On a robot's wire spool holder, a plastic hub turns on a fixed 20 mm axle and is braked by a coil spring. Something on the axle's end must hold the spring in and keep the hub from sliding off.

The axle's end face has an M6 thread. The spring is 28 mm outside, of 3 mm wire, and presses outward with about 120 N. It sits in a recess of 38 mm diameter in the hub, whose end lies 0.2 mm behind the axle's. The hub is of acetal, and the spring holds it against a shoulder on the steel axle, 123 mm from the hub's end. The hub carries an outside thread M48 × 2, and the operator's nut must pass over your part at every spool change. Dusty shop air. We need 1,500 a year.

The two diameters settle the size: wider than the 38 mm recess, so that the hub cannot come off, and narrower than the nut's core, 45.8 mm, so that the nut passes. I take 44 mm, which overlaps the hub by 3 mm all round and clears the nut by 0.9 mm.

It is a plain disc, laser-cut from 2 mm DC01 and zinc plated against rust. The spring presses at about 12.5 mm radius, only 2.5 mm outside the axle's edge, so 120 N hardly bends it. A 6.4 mm hole takes the M6 screw. The disc lies flat on the axle's end and stands still, and the hub must turn freely behind it. The 0.2 mm gap is too small for that: acetal grows about 0.1 mm per metre and degree more than steel, so 20 degrees of warming lengthen the hub's 123 mm by 0.25 mm against the axle, and it jams on the disc. So I ask the hub's designer to take 0.8 mm off the hub's end, for a gap of 1 mm. That warming leaves 0.75 mm of it, for greater heat and the tolerances of both lengths. The recess's floor stays where it is, so the spring keeps its force, and the disc can stay flat.

CAD program (build123d, mm):

```python
"""Hub retainer. z runs outward along the axle, whose end face lies at z = 385.2, not at 0."""

import math
from collections import namedtuple
from build123d import *

Skim = namedtuple("Skim", "name way level corners stock")
Pocket = namedtuple("Pocket", "name way level corners depth lead", defaults=[0])
Bore = namedtuple("Bore", "name way level points d depth lead", defaults=[0])
Spigot = namedtuple("Spigot", "name way level points d depth clear")
Drill = namedtuple("Drill", "name way level points d depth reamed", defaults=[False])
Tap = namedtuple("Tap", "name way level points d depth pitch", defaults=[None])
Sink = namedtuple("Sink", "name way level points d depth mouth")
Around = namedtuple("Around", "cut angles")  # a feature repeated round the z axis
Sheet = namedtuple("Sheet", "t radius axis level corners flanges", defaults=[()])


def rect(u0, u1, v0, v1, radius=0):
    return [(u0, v0, radius), (u1, v0, radius), (u1, v1, radius), (u0, v1, radius)]


def disc(d, centre=(0, 0)):
    return rect(centre[0] - d / 2, centre[0] + d / 2, centre[1] - d / 2, centre[1] + d / 2, d / 2)


def sense(way):
    return 1 if way[0] == "+" else -1


CENTRE = [(0, 0)]
DRAFT = 1.2
LEAD_IN = 0.5
COARSE = {3: 0.5, 4: 0.7, 5: 0.8, 6: 1, 8: 1.25, 10: 1.5, 12: 1.75, 16: 2}
AXLE_END = 385.2
HUB_RETAINER = Sheet(2, 2, "Z", AXLE_END, disc(44))
HUB_RETAINER_CUTS = [Drill("screw", "+Z", AXLE_END + 2, CENTRE, 6.4, 2)]


def plane_at(axis, level):
    """The sketch plane across an axis: its u and v are the other two coordinates in their order."""
    return {"X": Plane.YZ.offset(level), "Y": Plane.XZ.offset(-level), "Z": Plane.XY.offset(level)}[axis]


def spot(way, level, point=(0, 0), turn=0):
    """A place whose z points along the way."""
    plane = plane_at(way[1], level)
    normal = Vector([sense(way) * (way[1] == axis) for axis in "XYZ"])
    return Plane(plane.from_local_coords(point[:2]), plane.x_dir, normal).location * Rot(0, 0, turn)


def bends_of(corners):
    """Each corner's point, radius, directions in and out, and the angle by which the outline turns left there."""
    points = [Vector(c[:2]) for c in corners]
    for k, (corner, point) in enumerate(zip(corners, points)):
        before, after = (point - points[k - 1]).normalized(), (points[(k + 1) % len(points)] - point).normalized()
        yield point, corner[2] if len(corner) > 2 else 0, before, after, math.atan2(before.cross(after).Z, before.dot(after))


def grown(corners, by):
    """The outline moved outward, or inward if by is negative."""
    bends = list(bends_of(corners))
    hand = math.copysign(1, sum(bend[4] for bend in bends))
    moved = []
    for point, radius, before, after, turn in bends:
        out = (before + after).cross(Vector(0, 0, hand)).normalized() * (by / math.cos(turn / 2))
        moved.append((point.X + out.X, point.Y + out.Y, radius and max(radius + by * hand * math.copysign(1, turn), 0.5)))
    return moved


def outline(corners):
    arcs = []
    for point, radius, before, after, turn in bends_of(corners):
        back = radius * math.tan(abs(turn) / 2)
        middle = point + (after - before).normalized() * (radius / math.cos(turn / 2) - radius) if radius else None
        arcs.append((point - before * back, middle, point + after * back))
    edges = []
    for (start, middle, end), following in zip(arcs, arcs[1:] + arcs[:1]):
        if middle is not None:
            edges.append(Edge.make_three_point_arc(start, middle, end))
        if (following[0] - end).length > 1e-5:
            edges.append(Edge.make_line(end, following[0]))
    return Wire(edges)


def pad(corners, axis, low, high, mode=Mode.ADD):
    extrude(plane_at(axis, low) * Face(outline(corners)), amount=high - low, dir=[axis == a for a in "XYZ"], mode=mode)


def drafted(corners, axis, low, high, parting=0, edge=0, draft=DRAFT):
    """A body from low to high that has the outline at the parting and narrows away from it; its far edges are rounded."""
    near = min(max(parting, low), high)
    section = plane_at(axis, near) * Face(outline(grown(corners, -math.tan(math.radians(draft)) * abs(near - parting))))
    way = Vector([axis == a for a in "XYZ"])
    with BuildPart() as body:
        for far in {low, high} - {near}:
            half = Solid.extrude(section, way * (far - near))
            add(half.draft(half.faces().sort_by(getattr(Axis, axis))[1:-1], Plane(way * near, z_dir=way * (far - near)), draft))
        if edge:
            ends = body.faces().sort_by(getattr(Axis, axis))
            fillet([e for face, far in ((ends[0], low < parting), (ends[-1], high > parting)) if far for e in face.edges()], edge)
    return body.part


def pitch_of(tap):
    return tap.pitch or COARSE[tap.d]


def tap_drill(tap):
    """Diameter and full depth of the hole under a thread."""
    return round(tap.d - pitch_of(tap), 2), tap.depth + 2 * pitch_of(tap)


def hole_section(cut):
    """Half of a round feature's section: radius, height over its level."""
    r, point = cut.d / 2, math.tan(math.radians(20))
    if isinstance(cut, Tap):
        core, deep = tap_drill(cut)
        return [(0, 0), (r, 0), (r, -cut.depth), (core / 2, -cut.depth), (core / 2, -deep), (0, -deep - core / 2 * point)]
    if isinstance(cut, Drill):
        return [(0, 0), (r, 0), (r, -cut.depth), (0, -cut.depth - r * point)]
    if isinstance(cut, Sink):
        return [(0, 0), (cut.mouth / 2, 0), (r, r - cut.mouth / 2), (r, -cut.depth), (0, -cut.depth)]
    if isinstance(cut, Spigot):
        return [(r - LEAD_IN, 0), (cut.clear / 2, 0), (cut.clear / 2, -cut.depth), (r, -cut.depth), (r, -LEAD_IN)]
    if isinstance(cut, Bore) and cut.lead:
        return [(0, 0), (r + cut.lead, 0), (r, -cut.lead), (r, -cut.depth), (0, -cut.depth)]
    return rect(0, r, -cut.depth, 0)


def machine(cuts):
    """Cuts faces, pockets, bores and holes from the piece that is being built."""
    for cut in cuts:
        cut, angles = cut if isinstance(cut, Around) else (cut, [0])
        if isinstance(cut, (Skim, Pocket)):
            far = cut.level + sense(cut.way) * (cut.stock if isinstance(cut, Skim) else -cut.depth)
            pad(cut.corners, cut.way[1], *sorted((cut.level, far)), Mode.SUBTRACT)
            if isinstance(cut, Pocket) and cut.lead:
                add(drafted(grown(cut.corners, cut.lead), cut.way[1], *sorted((cut.level, cut.level - sense(cut.way) * cut.lead)), cut.level, draft=45), mode=Mode.SUBTRACT)
        else:
            tool = Solid.revolve(Plane.XZ * Face(outline(hole_section(cut))), 360, Axis.Z)
            with Locations(*[Rot(0, 0, angle) * spot(cut.way, cut.level, p) for angle in angles for p in cut.points]):
                add(tool, mode=Mode.SUBTRACT)


def folds_of(sheet, face=None):
    """Each fold: where its bend begins, where its leg begins (x outward, y along the bend), angle, leg and width."""
    face = plane_at(sheet.axis, sheet.level).location if face is None else face
    for flange in sheet.flanges:
        along = Vector(flange.end) - Vector(flange.start)
        root = face * Pos(*flange.start) * Rot(0, 0, math.degrees(math.atan2(along.Y, along.X)) - 90)
        for angle, length in flange.folds:
            pivot = sheet.t + sheet.radius if angle > 0 else -sheet.radius
            leg = root * Pos(0, 0, pivot) * Rot(0, -angle, 0) * Pos(0, 0, -pivot)
            yield root, leg, pivot, angle, length, along.length
            root = leg * Pos(length, 0, 0)
        yield from folds_of(sheet._replace(flanges=flange.lips), leg)


def fold(sheet):
    base = plane_at(sheet.axis, sheet.level)
    extrude(base * Face(outline(sheet.corners)), amount=sheet.t, dir=base.z_dir)
    for root, leg, pivot, angle, length, width in folds_of(sheet):
        hinge = Plane(root * Pos(0, 0, pivot))
        revolve(root * (Plane.YZ * Face(outline(rect(0, width, 0, sheet.t)))), Axis(hinge.origin, hinge.y_dir * -angle), abs(angle))
        extrude(leg * Face(outline(rect(0, length, 0, width))), amount=sheet.t, dir=Plane(leg).z_dir)


with BuildPart() as retainer:
    fold(HUB_RETAINER)
    machine(HUB_RETAINER_CUTS)

result = retainer.part
```
